We need the lowest cover of a round, self-driving hospital robot, 400 a year. Heights are from the floor, and radii from the robot's axis.

- It hangs on six M5 spacers at radius 250.5, whose ends are at height 40. Bearings, from the front toward the left, are 7, 45, 135, 187, 225 and 315°.
- Four castors swivel inside it, each sweeping 57.6 mm round a point 180 fore or aft and 82 to the side. Two 170 × 50 drive wheels stand 205 to each side.
- The steel chassis plate has a radius of 262 and lies at heights 95 to 99.8.
- A hoop of radius 266.8, 2 thick, starts at height 85 and is bonded inside its top edge. Devices in the hoop need the skirt to end below 102.
- Rubber bumpers, 14 deep and 25 high, are bonded on at front and rear from height 58, with their faces at radius 283. Each has a 3 mm lead at height 79.
- A light strip runs round the lower corner.

Keep 30 mm free below for sills. A bumper may be pressed with 280 N. It is wiped daily with disinfectant.

This is a large, shallow ring, and 400 a year won't pay for a mould of that size. I form it from ABS V0 over one tool, 3 mm thick, then rout the opening and drill the holes in a jig.

The wall leans out 3° so that it leaves the tool. It grows from radius 267.5 at height 37 to 270.6 at height 97. That puts it near 269 behind the bumpers, and its inside just clears the 266.8 hoop over a 12 mm lap.

A floor turned inward stiffens the ring and carries the six 5.5 mm screw holes. Its opening has a radius of 244, which passes the drive wheels, with a round bay of 59 mm radius for each castor, 1.4 mm clear of its sweep. Outside a bay about 11 mm of rim is left, the narrowest place. The ring gives more than the spacers, so the bumper's 280 N can land almost wholly on the nearest screw: over 5 × 3 mm of hole that is 19 MPa, about half of what ABS bears. The press also lies some 30 mm above the floor and tips the wall inward; after 2.8 mm the hoop leans on the chassis plate. Two 4 mm holes pass the bumper leads.

The part in CadQuery (millimetres):

```python
"""Skirt, as it hangs on the robot: z = 0 is the floor, the front is -x and the left -y."""

import math
import cadquery as cq


def cos(degrees):
    return math.cos(math.radians(degrees))


def sin(degrees):
    return math.sin(math.radians(degrees))


def tan(degrees):
    return math.tan(math.radians(degrees))


def polar(reach, bearing):
    return (-reach * cos(bearing), -reach * sin(bearing))


def corners(x, y):
    return [(-x, -y), (x, -y), (x, y), (-x, y)]


CLEAR = {3: 3.4, 4: 4.5, 5: 5.5, 6: 6.6, 8: 9, 10: 11}
CASTORS, CASTOR_SWEEP = corners(180, 82), 59  # as far out as they can swivel inside the skirt; the 59 includes 1.4 of clearance
BUMPER_LEAD_Z = 79
BUMPER_LEAD_D = 4
WALL = 3
CUT_R = 5  # corners of routed openings
DRAFT = 3
SKIRT_Z, SKIRT_TOP, SKIRT_R, SKIRT_HOLE_R = 37, 97, 267.5, 244
SKIRT = [(0, SKIRT_Z), (SKIRT_R, SKIRT_Z), (SKIRT_R + (SKIRT_TOP - SKIRT_Z) * tan(DRAFT), SKIRT_TOP), (0, SKIRT_TOP)]
SKIRT_POSTS = [polar(250.5, bearing) for bearing in (7, 45, 135, 187, 225, 315)]


def skirt_opening():
    """Round, with a bay for each castor to swivel in."""
    bays = cq.Workplane("XY").pushPoints(CASTORS).circle(CASTOR_SWEEP).extrude(SKIRT_TOP)
    return (
        cq.Workplane("XY")
        .circle(SKIRT_HOLE_R)
        .extrude(SKIRT_TOP)
        .union(bays)
        .edges("|Z")
        .filter(lambda e: abs(e.Center().y) > 1 and abs(math.hypot(e.Center().x, e.Center().y) - SKIRT_HOLE_R) < 1e-3)
        .fillet(2 * CUT_R)
    )


posts = cq.Workplane("XY").pushPoints(SKIRT_POSTS).circle(CLEAR[5] / 2).extrude(SKIRT_TOP)
bumper_leads = cq.Workplane("YZ").center(0, BUMPER_LEAD_Z).circle(BUMPER_LEAD_D / 2).extrude(2 * SKIRT_R, both=True)

skirt = (
    cq.Workplane("XZ")
    .polyline(SKIRT)
    .close()
    .revolve(360, (0, 0, 0), (0, 1, 0))
    .faces("<Z")
    .edges()
    .fillet(12)
    .faces(">Z")
    .shell(-WALL)
    .cut(skirt_opening())
    .cut(posts)
    .cut(bumper_leads)
)

result = skirt
```
